On top of a manipulator's column, this part holds the bearings in which the whole arm turns, under an overturning moment of 4 kN·m; 60 are needed a year. Heights run from the top face of the column's flange, whose 152 mm bore may shrink by 0.3 mm in welding: a loose flange ring, also of 152 mm bore and 15.9 mm thick, is welded to the part and rests on that face, and a brake disc is welded round it at 53.5 mm. Two taper roller bearings of 80 x 140 x 28.25 mm have their outer ends at +138 and -32 mm, a 140 x 12 mm shaft seal lies at 142 to 154 mm, a flange turns above 157 mm, and grease must reach the space between the bearings on site. A plate of 139 x 3 mm, which turns right under the lower bearing, keeps the grease in with a gap of 0.5 mm to the bore round it.

The moment puts about 4000 / 0.17 = 24 kN on each bearing, so both seats belong in one stiff piece. I turn it from S355, which also welds well to the ring and the disc.

- **Outside:** 158 mm, which leaves 9 mm of wall round the upper seat. It ends 2 mm below the turning flange.
- **Neck:** 151.9 mm, a close fit in the loose ring, with a step for the ring to rest against.
- **Spigot:** 151.2 mm below that. If the column's bore shrinks to 151.7 mm, it still drops in. The bolted faces carry the moment, so the play does no harm.
- **Inside:** seats of 139.97 mm grip the outer rings. Between them the bore narrows to 128 mm, which gives each ring a 6 mm shoulder.
- **Grease:** an M6 nipple hole enters between the bearings.

The seats are finished after welding, since the heat would pull them out of round.

CAD program (CadQuery, mm):

```python
"""Swivel housing, upside down: z = 0 is the top face of the turning flange, 173 mm above the top face of the column's flange, and z runs down from there."""

import cadquery as cq

T3 = 3.04
T16 = 15.88
M6, M6_PITCH = 6, 1
LEAD_IN = 1
HOUSING_FIT = 0.03  # interference of the taper bearings' seats, N7
SPIGOT_PLAY = 0.1
NIPPLE_THREAD = 8  # depth of the grease nipples' M6

COLUMN_TOP = 1310
FLANGE_BORE = 152
COLUMN_PLAY = 0.8  # of the swivel's spigot in the column's flange, whose bore the weld shrinks and pulls oval by up to 0.3

B30216_OD, B30216_WIDTH = 140, 28.25  # ISO 355

# Heights run from the flange's outer face into the housing.
A1_MOUTH = 18
A1_SEAL_W = 12
A1_SPAN = 170
A1_NEAR = A1_MOUTH + A1_SEAL_W + 5
A1_FAR = A1_NEAR + A1_SPAN
A1_HOUSING_D = 158
A1_NIPPLE_Z = 88
FOOT_Z = 1483

A1_STEP = FOOT_Z - COLUMN_TOP - T16
A1_END = A1_FAR + T3
A1_NECK, A1_SPIGOT = FLANGE_BORE - SPIGOT_PLAY, FLANGE_BORE - COLUMN_PLAY
A1_SEAT = B30216_OD - HOUSING_FIT
A1_BORE = B30216_OD - 12
A1_WALL = (A1_HOUSING_D - A1_BORE) / 2

# Diameters and heights
outside = [
    (A1_HOUSING_D - 1, A1_MOUTH),
    (A1_HOUSING_D, A1_MOUTH + 0.5),
    (A1_HOUSING_D, A1_STEP - 0.5),
    (A1_HOUSING_D - 1, A1_STEP),
    (A1_NECK, A1_STEP),
    (A1_NECK, A1_STEP + T16 - 2),
    (A1_SPIGOT, A1_STEP + T16 - 1),
    (A1_SPIGOT, A1_END - LEAD_IN),
    (A1_SPIGOT - 2 * LEAD_IN, A1_END),
]
inside = [
    (A1_SEAT + 1.6, A1_MOUTH),
    (A1_SEAT, A1_MOUTH + 0.8),
    (A1_SEAT, A1_NEAR + B30216_WIDTH),
    (A1_BORE, A1_NEAR + B30216_WIDTH),
    (A1_BORE, A1_FAR - B30216_WIDTH),
    (A1_SEAT, A1_FAR - B30216_WIDTH),
    (A1_SEAT, A1_END - 0.8),
    (A1_SEAT + 1.6, A1_END),
]

housing = (
    cq.Workplane("XZ")
    .polyline([(d / 2, z) for d, z in outside + inside[::-1]])
    .close()
    .revolve(360, (0, 0, 0), (0, 1, 0))
)

# Grease nipple's thread and tap drill, from the -Y side into the bore
nipple = cq.Workplane("XZ", origin=(0, -A1_HOUSING_D / 2, A1_NIPPLE_Z))
thread = nipple.circle(M6 / 2).extrude(-NIPPLE_THREAD)
tap_drill = (
    cq.Workplane("XZ", origin=(0, -A1_HOUSING_D / 2, A1_NIPPLE_Z))
    .circle((M6 - M6_PITCH) / 2)
    .extrude(-(A1_WALL + 1))
)

result = housing.cut(thread).cut(tap_drill)
```
